A spindle motor is cooled by a fan on its own shaft, which drives room air through ducts in the housing. Distances run away from the motor, from the inner end of the fan's bush.

- Bush: knurled aluminium, 14 mm outside, 20.2 mm long. It centres and drives the fan. A 15 mm washer on its outer end must clamp the bush alone.
- Air: about 15 l/s at 24,000 rpm, to carry off about 330 W. It enters through a 51.4 mm ring that ends at 14.5 mm, and leaves outward into a cover 71 mm wide inside.
- Fingers: the grille's outer face is at 33 mm. Blades stay at least 20 mm behind it.
- A locknut on the shaft ends 5 mm short of the bush, on the motor side.
- Runs at 8,000 to 24,000 rpm in fine dust and splashes, on a spindle balanced to G2.5.
- 4,000 a year.

At 15 l/s the air warms by 330/(1.2 × 1,005 × 0.015) = 18 K, which is acceptable. The flow is still to be tested.

The fan is 66 mm across, 2.5 mm clear of the cover at each side. Its rim moves at π × 0.066 × 400 = 83 m/s, so the nine blades are straight and radial: spinning pulls them along their length, where curved ones would also bend. I estimate 25 MPa at full speed, to be tested.

The blades are 1.8 mm thick and stand 10 mm high on a 3 mm disc. They end at 13 mm, which is 1.5 mm from the inlet ring and exactly 20 mm behind the grille's face. The 19 mm hub comes closer, to 13.3 mm, and I accept that.

PA6-GF30 is light and stiff. It is moulded over the knurled bush, which locks the two together. Blades, hub and a low rib all stand on one side, so the mould opens straight. The hub stops 0.5 mm short of the bush's end, so the washer never squeezes nylon. Each fan is then balanced.

The part in FreeCAD (millimetres):

```python
"""Fan. z = 0 is the inner end of its bush, and the brief's distances run toward -z."""

import math

import FreeCAD as App
import Part
from FreeCAD import Vector

BREAK = 0.5  # the hub stops this far short of the bush's end
STUB_L = 20
FAN_D, FAN_T, FAN_HUB, FAN_RING = 66, 3, 19, 40
FAN_BUSH_D = 14
FAN_L = STUB_L + 0.2  # the bush stands proud of the shaft, so that the washer clamps it
BLADES, BLADE_T, BLADE_H = 9, 1.8, 10  # they run into the hub, and stand 20 behind the grille's face (ISO 13857)


def slot(x1, x2, r, z):
    """A slot's outline along x, with ends of radius r about x1 and x2."""
    a, b = Vector(x1, -r, z), Vector(x2, -r, z)
    c, d = Vector(x2, r, z), Vector(x1, r, z)
    return Part.Wire([
        Part.LineSegment(a, b).toShape(),
        Part.Arc(b, Vector(x2 + r, 0, z), c).toShape(),
        Part.LineSegment(c, d).toShape(),
        Part.Arc(d, Vector(x1 - r, 0, z), a).toShape(),
    ])


disc = Part.makeCone(FAN_D / 2 - FAN_T * math.tan(math.radians(2)), FAN_D / 2, FAN_T, Vector(0, 0, -FAN_T))

middle = (FAN_D + FAN_BUSH_D) / 4
reach = ((FAN_D - FAN_BUSH_D) / 2 - 1 - BLADE_T) / 2
draft = BLADE_H * math.tan(math.radians(0.7))
blade = Part.makeLoft([
    slot(middle - reach, middle + reach, BLADE_T / 2, -FAN_T),
    slot(middle - reach, middle + reach, BLADE_T / 2 - draft, -FAN_T - BLADE_H),
], True, True)
blades = [blade.rotated(Vector(0, 0, 0), Vector(0, 0, 1), i * 360 / BLADES) for i in range(BLADES)]

ring_base = Vector(0, 0, -FAN_T - 2)
ring = Part.makeCone((FAN_RING + 1.4) / 2, (FAN_RING + 1.6) / 2, 2, ring_base)
ring = ring.cut(Part.makeCone((FAN_RING - 1.4) / 2, (FAN_RING - 1.6) / 2, 2, ring_base))

hub = Part.makeCone(FAN_HUB / 2, (FAN_HUB + 0.6) / 2, FAN_L - BREAK - FAN_T, Vector(0, 0, BREAK - FAN_L))

fan = disc.multiFuse([hub, ring] + blades).removeSplitter()
fan = fan.cut(Part.makeCylinder(FAN_BUSH_D / 2, FAN_L + 2, Vector(0, 0, -FAN_L - 1)))

result = fan
Part.show(result)
```
